Inside a robot's elbow, a loop of cables can lean on a spinning shaft. Something fixed must keep them apart.

- The shaft is up to 39 mm in diameter and turns at up to 2,400 rpm.
- It leaves a gear case whose nose has a 54 mm bore, 12 mm deep, round it. Take the nose's front face as datum.
- A bulkhead stands 260 mm in front of that face. It offers no seat.
- The cables press with about 3 N, anywhere along the way. They need the space outside, and must find no sharp edge.
- The arm lifts this part all day, so keep it light.
- Yearly need: 400.

Only the gear case offers a seat, so the guard is a tube held at one end. Drawn 6061-T6 tube of 55 × 2.5 mm needs only its seat turned and its ends chamfered.

The 50 mm bore leaves 5.5 mm all round the shaft, while the outside stays small for the cables. The seat is turned to just under 54 mm, with play for retaining compound, and reaches 12 mm into the nose.

The free end stops 4 mm short of the bulkhead, too small a gap for a cable, yet it never touches. With 3 N at that end, the tube bends by 3 × 256³ / (3 × 69,000 × 142,000) = 0.002 mm, so it needs no second support.

The model, in build123d:

```python
"""Shaft guard. Z runs along the shaft into the gear case: the nose's front face is at z = 45, the bulkhead at z = -215."""

import math
from collections import namedtuple
from build123d import *

TOP = Plane.XY
STOCK = 3
LEAD_IN = 0.5
SLIP = 0.04
END_PLAY = 0.1
DRILL_POINT = 140
Bearing = namedtuple("Bearing", "bore outside width")
CASE_SEAL = Bearing(37, 47, 4)


def rectangle(x0, x1, y0, y1, radius=0):
    return [(x0, y0, radius), (x1, y0, radius), (x1, y1, radius), (x0, y1, radius)]


def turns(points):
    """Each corner of an anticlockwise outline: its place, the ways in and out, the angle turned and its radius."""
    for before, here, after in zip(points[-1:] + points[:-1], points, points[1:] + points[:1]):
        spot = Vector(*here[:2])
        into, out = (spot - Vector(*before[:2])).normalized(), (Vector(*after[:2]) - spot).normalized()
        yield spot, into, out, math.atan2(into.cross(out).Z, into.dot(out)), here[2] if len(here) > 2 else 0


def inset(points, distance):
    moved = []
    for spot, into, out, angle, radius in turns(points):
        new = spot + Vector(0, 0, 1).cross(into + out).normalized() * (distance / math.cos(angle / 2))
        moved.append((new.X, new.Y, max(radius - distance * (1 if angle > 0 else -1), 2) if radius else 0))
    return moved


def roundings(points):
    """Start, middle and end of each corner's arc."""
    for spot, into, out, angle, radius in turns(points):
        run = radius * math.tan(abs(angle) / 2)
        middle = spot + (out - into).normalized() * (radius / math.cos(angle / 2) - radius) if radius else spot
        yield spot - into * run, middle, spot + out * run


def outline(points, z=0, side=TOP):
    arcs = [[side.from_local_coords(p + Vector(0, 0, z)) for p in arc] for arc in roundings(points)]
    edges = []
    for (start, middle, end), (following, _, _) in zip(arcs, arcs[1:] + arcs[:1]):
        if (end - start).length > 1e-4:
            edges.append(Edge.make_three_point_arc(start, middle, end))
        if (following - end).length > 1e-4:
            edges.append(Edge.make_line(end, following))
    return Wire(edges)


def edges_at(shape, side, z):
    return [e for e in shape.edges() if all(abs(side.to_local_coords(e @ t).Z - z) < 1e-3 for t in (0, 0.4, 1))]


def prism(points, z0, z1, side=TOP, draft=0, edge=0):
    """An outline drawn from z0 to z1, narrowing by the draft, with the far edge rounded."""
    if draft:
        solid = Solid.make_loft([outline(points, z0, side), outline(inset(points, abs(z1 - z0) * math.tan(math.radians(draft))), z1, side)], True)
    else:
        solid = Solid.extrude(Face(outline(points, z0, side)), side.z_dir * (z1 - z0))
    return solid.fillet(edge, edges_at(solid, side, z1)) if edge else solid


def spun(profile, side=TOP, at=(0, 0)):
    """An anticlockwise (radius, z) outline turned about the side's z."""
    centre = side.from_local_coords((*at, 0))
    return Solid.revolve(Face(outline(profile, 0, Plane(centre, side.x_dir, -side.y_dir))), 360, Axis(centre, side.z_dir))


def disc(d, z0, z1, side=TOP, at=(0, 0), draft=0, edge=0):
    far = d / 2 - abs(z1 - z0) * math.tan(math.radians(draft))
    profile = [(0, z0), (d / 2, z0), (far, z1, edge), (0, z1)]
    return spun(profile if z1 > z0 else profile[::-1], side, at)


def ring(inner, outer, z0, z1, side=TOP):
    return spun(rectangle(inner / 2, outer / 2, z0, z1), side)


Skim = namedtuple("Skim", "floor")  # the whole side is faced
Bore = namedtuple("Bore", "d floor top at seat", defaults=((0, 0), False))  # a seat is finished to H7 and has a lead-in
Land = namedtuple("Land", "inner outer floor top at seat", defaults=((0, 0), False))  # a ring cut round a spigot
Pocket = namedtuple("Pocket", "points floor top")
Slot = namedtuple("Slot", "points floor top")  # a cored opening whose walls are milled
Groove = namedtuple("Groove", "d floor top at")  # in a bore
Rebate = namedtuple("Rebate", "points floor top width")  # a step round the outside of an outline


def clip_groove(clip, z, at=(0, 0)):
    return Groove(clip.groove, z - END_PLAY / 2, z + clip.thick + END_PLAY / 2, at)


def hole_profile(h):
    mouth = h.top + STOCK
    steps = [(0, h.top - h.depth - h.d / 2 / math.tan(math.radians(DRILL_POINT / 2))), (h.d / 2, h.top - h.depth)]
    if h.tap:
        steps += [(h.d / 2, h.top - h.thread), (h.tap / 2, h.top - h.thread)]
    if h.counterbore:
        steps += [(steps[-1][0], h.top - h.sunk), (h.counterbore / 2, h.top - h.sunk)]
    if h.countersink:
        steps += [(h.d / 2, h.top - (h.countersink - h.d) / 2), (h.countersink / 2 + 1, h.top + 1)]
    return steps + [(steps[-1][0], mouth), (0, mouth)]


def cutters(side, cut):
    """What one feature takes away."""
    if isinstance(cut, Skim):
        return [prism(rectangle(-1000, 1000, -1000, 1000), cut.floor, cut.floor + 30, side)]
    if isinstance(cut, Bore):
        r = cut.d / 2
        mouth = [(r, cut.top - LEAD_IN), (r + LEAD_IN + 0.2, cut.top + 0.2), (0, cut.top + 0.2)] if cut.seat else [(r, cut.top), (0, cut.top)]
        return [spun([(0, cut.floor), (r, cut.floor), *mouth], side, cut.at)]
    if isinstance(cut, Land):
        r = cut.inner / 2
        nose = [(r - LEAD_IN - 0.2, cut.top + 0.2), (r, cut.top - LEAD_IN)] if cut.seat else [(r, cut.top + 0.2)]
        return [spun([(r, cut.floor), (cut.outer / 2, cut.floor), (cut.outer / 2, cut.top + 0.2), *nose], side, cut.at)]
    if isinstance(cut, Groove):
        return [disc(cut.d, cut.floor, cut.top, side, cut.at)]
    if isinstance(cut, (Pocket, Slot)):
        return [prism(cut.points, cut.floor, cut.top, side)]
    if isinstance(cut, Rebate):
        return [prism(inset(cut.points, -cut.width), cut.floor, cut.top + 1, side) - prism(cut.points, cut.floor - 1, cut.top + 2, side)]
    return [spun(hole_profile(cut), side, at) for at in cut.points]


def machine(sides):
    """Cuts the features of each side out of the part that is being built."""
    for side, cuts in sides:
        for cut in cuts:
            add(cutters(side, cut), mode=Mode.SUBTRACT)


Turned = namedtuple("Turned", "start outside inside edge clips", defaults=((), LEAD_IN, ()))  # steps of (diameter, z at which it ends); clips: (size, z)


def turned_profile(piece):
    """The half section, with each outside corner chamfered; a step too low for that is a short cone."""
    def stairs(steps):
        starts = [piece.start] + [z for _, z in steps]
        return [p for (d, z), z0 in zip(steps, starts) for p in ((d / 2, z0), (d / 2, z))]

    corners = stairs(piece.outside) + stairs(piece.inside or [(0, piece.outside[-1][1])])[::-1]
    profile = []
    for k, (spot, into, out, angle, _) in enumerate(turns(corners)):
        sides = (-into, corners[k - 1]), (out, corners[(k + 1) % len(corners)])
        ends = [spot + way * piece.edge for way, neighbour in sides if math.dist(corners[k], neighbour) > 1.6 * piece.edge]
        profile += [(p.X, p.Y) for p in (ends if angle > 0 and spot.X > 0 else [spot])]
    return profile


def turned_piece(piece, *sides):
    with BuildPart() as part:
        add(spun(turned_profile(piece)))
        for clip, z in piece.clips:
            add(ring(clip.groove, clip.d + 1, *clip_groove(clip, z)[1:3]), mode=Mode.SUBTRACT)
        for group in sides:
            machine(group)
    return part.part


ROLL_SEAT = 230
BULKHEAD = 15
ROLL_SHAFT_RACE = 64
CASE_SEAL_SEAT = ROLL_SHAFT_RACE - 2
CASE_SEAL_MOUTH = CASE_SEAL_SEAT - CASE_SEAL.width - 1
GUARD_TUBE, GUARD_BORE, GUARD_SEAT, GUARD_SUNK, GUARD_GAP = 55, 50, 54, 12, 4
GEAR_CASE_NOSE = CASE_SEAL_MOUTH - GUARD_SUNK
SHAFT_GUARD = Turned(BULKHEAD - ROLL_SEAT + GUARD_GAP, [(GUARD_TUBE, GEAR_CASE_NOSE - 2), (GUARD_SEAT - SLIP, CASE_SEAL_MOUTH)], [(GUARD_BORE, CASE_SEAL_MOUTH)])

result = turned_piece(SHAFT_GUARD)
```
